- Cross member of a care robot's base. It carries the front of the lift drive's plate, the deck's rear edge and a knee support.
- Datum: its own centre; x forward, y left, z up.
- Legs: inner faces at y ±174, spanning z ±20; it joins both.
- Drive plate lies on top up to x -1, held at (-10,-38) and (-10,145). It brings about 870 N down.
- The deck lies on top from x 1.5, and a front panel's tabs lie on the deck; both are held at (12,±100). A foot on the deck brings up to 1,000 N down.
- Belt guard underneath, held at (-10,±110). All held with M4.
- Knee post, 40 wide, stands against the front at x 20. Two 4 mm plates at y ±22 tie it in. Load: 700 N rearward, 332 above the datum.
- A belt runs behind it at x -26.
- Indoors, wiped floors. 100 a year.

The knee load decides the section: 700 N x 332 mm is 232 N m of twist, half to each leg. A 2 mm open channel of this size would see about 750 MPa. A closed 40 x 40 x 2 box sees 116 N m / (2 x 1,444 mm² x 2 mm) = 20 MPa. Bending adds about 17 MPa from the knees, 21 from the drive plate and at most 24 from a foot on the deck. With the twist that makes about 71 MPa, a fifth of S355's yield.

So it is S355 box tube, sawn to 348 mm to fit between the legs and welded to them. The 40 mm depth gives the drive plate and the deck about 19 mm each to lie on, and leaves 6 mm to the belt.

A 2 mm wall is too thin for an M4 thread, so the six fixing holes are 6 mm for rivet nuts, countersunk to 7.5 so that the heads lie flush. The front pair's countersinks end just inside the tube's flat, before its 4 mm corner.

CAD program (build123d, mm):

```python
"""Mid tube. Carries the drive plate, the deck's rear edge and the knee post."""

from math import asin, atan2, cos, hypot, sin, tan
from build123d import *

SIDES = (1, -1)
AHEAD = (1, 0, 0)
BACK = (-1, 0, 0)
LEFT = (0, 1, 0)
UP = (0, 0, 1)
DOWN = (0, 0, -1)
RIVET_HOLE = 6
RIVET_RIM = 0.75
HALF = 274
LEG_W, LEG_H, LEG_TOP = 100, 40, 113
CROSS_W = 20
LEG_LOW, LEG_Z = LEG_TOP - LEG_H, LEG_TOP - LEG_H / 2
LEG_IN = HALF - LEG_W
FRONT = 171
MID_W, MID_WALL, MID_R = 40, 2, 4
MID_SCREW_X, MID_FRONT = FRONT - CROSS_W / 2, FRONT - CROSS_W + MID_W
REAR_TUBE_X = CROSS_W / 2
MID_TUBE_X = MID_FRONT - MID_W / 2
SKIN = 1.2
SKIN_OUT = HALF + SKIN
DECK_T = 3  # bears a foot
DECK_TOP = LEG_TOP + DECK_T
PANEL_TOP = 1296
PANEL_TAB = (100, 40, 20)
PLATE_T, PLATE_Y = 8, (-53, 160)
PLATE_TOP = LEG_TOP + PLATE_T


def seats(way, points):
    """Places whose z points along way: where a screw's head bears, or a part stands."""
    return [Location(Plane(p, x_dir=UP if way[0] else AHEAD, z_dir=way)) for p in points]


def both(points, out=1):
    """Seats at the points on the left and at their mirror images; they face outward, or inward with out = -1."""
    return [at for s in SIDES for at in seats((0, s * out, 0), [(x, s * y, z) for x, y, z in points])]


def sunk(places, depth):
    return [at * Pos(0, 0, -depth) for at in places]


SILL_SCREWS = seats(BACK, [(-SKIN, y, LEG_Z) for y in (-208, 0, 208)])
SKIRT_SCREWS = both([(x, SKIN_OUT, LEG_Z) for x in (45, 215, 386)])
DECK_SCREWS = seats(UP, [(x, s * 251, z) for x, z in ((191, DECK_TOP), (417, DECK_TOP), (473, LEG_TOP + SKIN)) for s in SIDES])
PANEL_SCREWS = (seats(UP, [(MID_FRONT - 8, s * PANEL_TAB[0], DECK_TOP + SKIN) for s in SIDES])
                + seats(AHEAD, [(FRONT + SKIN, s * y, PANEL_TOP - 10) for y in (100, 230) for s in SIDES]))
PLATE_SCREWS = seats(UP, [(x, y, PLATE_TOP) for x in (REAR_TUBE_X, MID_SCREW_X) for y in (PLATE_Y[0] + 15, PLATE_Y[1] - 15)])
BELT_GUARD_SCREWS = seats(DOWN, [(x, s * 110, LEG_LOW - SKIN) for x in (REAR_TUBE_X, MID_SCREW_X) for s in SIDES])
PAN_SCREWS = both([(x, LEG_IN - SKIN, LEG_Z) for x in (230, 357)], -1)
RIVET_NUTS = (sunk(SILL_SCREWS + SKIRT_SCREWS + PAN_SCREWS + BELT_GUARD_SCREWS, SKIN)
              + seats(UP, [(at.position.X, at.position.Y, LEG_TOP) for at in DECK_SCREWS + PANEL_SCREWS[:2] + PLATE_SCREWS]))


def straights(circles, inset=0):
    """The straight from each circle of a contour to the next, moved inward by inset."""
    lines = []
    for (u0, v0, r0), (u1, v1, r1) in zip(circles, circles[1:] + circles[:1]):
        way = atan2(v1 - v0, u1 - u0) - asin((r1 - r0) / hypot(u1 - u0, v1 - v0))
        out = Vector(sin(way), -cos(way))
        lines.append((Vector(u0, v0) + out * (r0 - inset), Vector(u1, v1) + out * (r1 - inset)))
    return lines


def trace(circles, inset=0, span=None):
    """The edges of a contour, all round or from one (straight, share of it) to another."""
    lines, count = straights(circles, inset), len(circles)
    (first, lead), (last, tail) = span or ((0, 0), (count, 0))
    last += count * ((last, tail) <= (first, lead))
    edges = []
    for k in range(first, last + 1):
        (a, b), following = lines[k % count], lines[(k + 1) % count][0]
        start, end = a + (b - a) * (lead if k == first else 0), a + (b - a) * (tail if k == last else 1)
        if (end - start).length > 1e-6:
            edges.append(Edge.make_line(start, end))
        if k < last and (following - b).length > 1e-6:
            edges.append(Edge.make_tangent_arc(b, b - a, following))
    return edges


def contour(circles, inset=0):
    return Face(Wire(trace(circles, inset)))


def corner(before, at, after, left, right):
    """The circle that rounds a corner: radius left where the line turns left, else right."""
    p = Vector(*at[:2])
    a, b = (p - Vector(*before[:2])).normalized(), (Vector(*after[:2]) - p).normalized()
    turn = atan2(a.cross(b).Z, a.dot(b))
    r = left if turn > 0 else -right
    centre = p - a * r * tan(turn / 2) + Vector(-a.Y, a.X) * r
    return centre.X, centre.Y, r


def outline(*corners):
    """A polygon whose corners (u, v) may have a radius (u, v, r)."""
    radii = [c[2] if len(c) > 2 else 0 for c in corners]
    return contour([corner(corners[k - 1], c, corners[(k + 1) % len(corners)], r, r) for k, (c, r) in enumerate(zip(corners, radii))])


def rectangle(u0, u1, v0, v1, r=0):
    return outline((u0, v0, r), (u1, v0, r), (u1, v1, r), (u0, v1, r))


def centred(width, height, r=0, u=0, v=0):
    return rectangle(u - width / 2, u + width / 2, v - height / 2, v + height / 2, r)


def hollow(outside, inside):
    return Face(outside.outer_wire(), [inside.outer_wire()])


def box_tube(width, height, wall, r):
    return hollow(centred(width, height, r), centred(width - 2 * wall, height - 2 * wall, max(r - wall, 0)))


def along_y(sketch, y0, y1, mode=Mode.ADD):
    extrude(Plane.XZ.offset(-y0) * sketch, y1 - y0, dir=LEFT, mode=mode)


def base_tube_at(seat):
    x, y, _ = seat.position
    return "Rear tube" if x < CROSS_W else "Mid tube" if abs(y) < LEG_IN - 1 else "Left leg" if y > 0 else "Right leg"


def base_nuts(tube):
    return [at for at in RIVET_NUTS if base_tube_at(at) == tube]


def rivet_holes(places, within):
    """Through one wall of a tube, and countersunk so that the rivet nuts' heads lie flush."""
    with Locations(*[within.inverse() * at for at in places]):
        CounterSinkHole(RIVET_HOLE / 2, RIVET_HOLE / 2 + RIVET_RIM, 4, counter_sink_angle=90)


with BuildPart() as part:
    along_y(box_tube(MID_W, LEG_H, MID_WALL, MID_R), -LEG_IN, LEG_IN)
    rivet_holes(base_nuts("Mid tube"), Pos(MID_TUBE_X, 0, LEG_Z))

result = part.part
```
